Owners lift a robot vacuum's dust bin out by its cover, then take the cover off to empty it. No tools; 50,000 a year.

Datum: bin centre, and the bin's rim as height 0 (mm).
- Bin: 141 x 100, corners 26, wall 2.4.
- Catch ledges at front and rear: 16 wide, out to 50.8 from the centre, undersides at -12.5; the wall below them is at 50.
- Room for the catches in the robot: 22 wide, out to 55.9, down to -20.
- Foam seal on the rim, 1.5 thick, to be squeezed to 1.
- A PC-ABS grille, top at 0, hangs from the cover; its locating ring is 20.8 across.
- Handle: arms 4.4 thick, centred 34 to each side, pivot at 5.6 on 2 mm pins.
- The robot's lid slopes down to 3.4 above the rim over the rear corners.
- Lifting takes 13 N.

The cover must seal, carry the bin and still come off by hand. PC-ABS bends enough for moulded-on hooks and welds to the grille.

The plate is 2.4 mm thick and lies 1 mm above the rim, which sets the seal's squeeze. Its top is then at 3.4 mm, where the rear corners would just touch the lid, so the edge is chamfered by 0.9 mm. A lip 7 mm deep under the plate enters the bin and stiffens the plate against the foam.

The two hooks are 1.5 mm thick at the root and 13.5 mm long. To pass the ledge they bend 0.7 mm: 1.5 × 1.5 × 0.7 / 13.5² = 0.9 % strain, which PC-ABS bears repeatedly. Their tails turn out to 55 mm, so a fingertip under each frees the cover.

Lugs outside the handle's arms hold the pins. A ring underneath, 21 mm inside, centres the grille for welding. Windows above the barbs let the mould form them without slides.

The model, in CadQuery:

```python
"""Bin cover. The bin's centre lies at x = 0, y = 12 and its rim at z = 63; the front is toward -y."""

from math import radians, tan
import cadquery as cq

DRAFT = 1.0
FINE_DRAFT = 0.6
SHUT_DRAFT = 3.2  # where the mould's halves shut on each other
PIN_TIGHT = 1.98
BIN_SIZE = (141, 100)
BIN_ROUND = 26
BIN_Y = 12
BIN_TOP = 64
BIN_WALL = 2.4
GRILLE_TOP = 63
GRILLE_RING = (10.5, 12)
HOOK_WIDE, HOOK_Z, BARB, COVER_LIP, HOOK_TAIL = 16, 50.5, 0.7, 7, (55, 44)  # a fingertip under each tail lets the cover go
HANDLE_X = 34
HANDLE_BAR = 4.4
HANDLE_Z = 68.6
SIDES = (1, -1)


def level(z):
    return cq.Workplane("XY", origin=(0, BIN_Y, z))


def lean(high, draft=DRAFT):
    return abs(high) * tan(radians(draft))


def downward(outline, top, bottom, draft=FINE_DRAFT):
    """Extrudes an outline from top down to bottom, narrowing by draft."""
    solid = level(top).placeSketch(outline).extrude(top - bottom, taper=draft)
    return solid.mirror("XY", (0, 0, top))


def bin_outline(more):
    return (
        cq.Sketch()
        .rect(BIN_SIZE[0] + 2 * more, BIN_SIZE[1] + 2 * more)
        .vertices()
        .fillet(BIN_ROUND + more)
        .reset()
    )


COVER_TOP = BIN_TOP + BIN_WALL
HOOK_Y, HOOK_LEG = BIN_SIZE[1] / 2 + BARB + 0.2, HOOK_WIDE - 5.4
HANDLE_LUG = 4


def across_hooks(*corners):
    """A section (y from the bin's middle, z) across both hooks. Its sides lean in toward the tails; the hooks are HOOK_LEG wide at their barbs."""
    top, foot = COVER_TOP + 1, HOOK_TAIL[1] - 1
    pair = cq.Workplane("YZ")
    for s in SIDES:
        pair = pair.polyline([(BIN_Y + s * y, z) for y, z in corners]).close()
    pair = pair.extrude(HOOK_WIDE, both=True)
    wide = HOOK_LEG / 2 + lean(top - HOOK_Z, SHUT_DRAFT)
    narrow = wide - lean(top - foot, SHUT_DRAFT)
    sides = (
        cq.Workplane("XZ")
        .polyline([(-narrow, foot), (narrow, foot), (wide, top), (-wide, top)])
        .close()
        .extrude(BIN_SIZE[1], both=True)
    )
    return pair.intersect(sides)


def hook_windows():
    """The ways from above to the barbs."""
    barb, tip = HOOK_Z - 0.05, HOOK_Y - BARB - 0.3
    return across_hooks(
        (tip, barb),
        (HOOK_Y, barb),
        (HOOK_Y + lean(COVER_TOP - barb, FINE_DRAFT), COVER_TOP),
        (tip - lean(COVER_TOP - barb, SHUT_DRAFT), COVER_TOP),
    )


leg, (tail, tip) = HOOK_Y, HOOK_TAIL
cover = (
    level(BIN_TOP)
    .placeSketch(bin_outline(0))
    .extrude(BIN_WALL)
    .union(level(BIN_TOP).rect(HOOK_WIDE, 2 * leg + 3.2).extrude(BIN_WALL))
    .faces(">Z")
    .edges()
    .filter(lambda edge: abs(edge.Center().x) > HOOK_WIDE)
    .chamfer(0.9)
)

# the lip stiffens it against its seal
cover = cover.union(downward(bin_outline(-BIN_WALL - 0.25), BIN_TOP, BIN_TOP - COVER_LIP, 2))
cover = cover.cut(
    level(BIN_TOP - COVER_LIP)
    .placeSketch(bin_outline(-BIN_WALL - 2.1))
    .extrude(COVER_LIP, taper=DRAFT)
)

# the grille is welded to this ring, and comes away with the cover
cover = cover.union(
    level(BIN_TOP).circle(GRILLE_RING[1]).circle(GRILLE_RING[0]).extrude(GRILLE_TOP - BIN_TOP)
)

cover = cover.union(
    across_hooks(
        (leg, BIN_TOP),
        (leg, HOOK_Z - 0.05),
        (leg - BARB - 0.1, HOOK_Z - 0.05),
        (leg - BARB - 0.1, HOOK_Z - 0.6),
        (tail - 1.4, tip),
        (tail, tip),
        (tail, tip + 0.6),
        (leg + 1.8, HOOK_Z - 2),
        (leg + 1.6, BIN_TOP),
    )
)

lug = cq.Sketch().trapezoid(6.4, 4.6, 80).vertices(">Y").fillet(2).reset()
for s in SIDES:
    cover = cover.union(
        cq.Workplane("YZ", origin=(s * (HANDLE_X + HANDLE_BAR / 2 + 0.25), BIN_Y, COVER_TOP + 4.6 / 2))
        .placeSketch(lug)
        .extrude(s * (HANDLE_LUG - 1))
    )

cover = cover.cut(hook_windows())
cover = cover.cut(
    cq.Workplane("YZ", origin=(0, BIN_Y, HANDLE_Z))
    .circle(PIN_TIGHT / 2)
    .extrude(BIN_SIZE[0] / 2, both=True)
)

result = cover
```
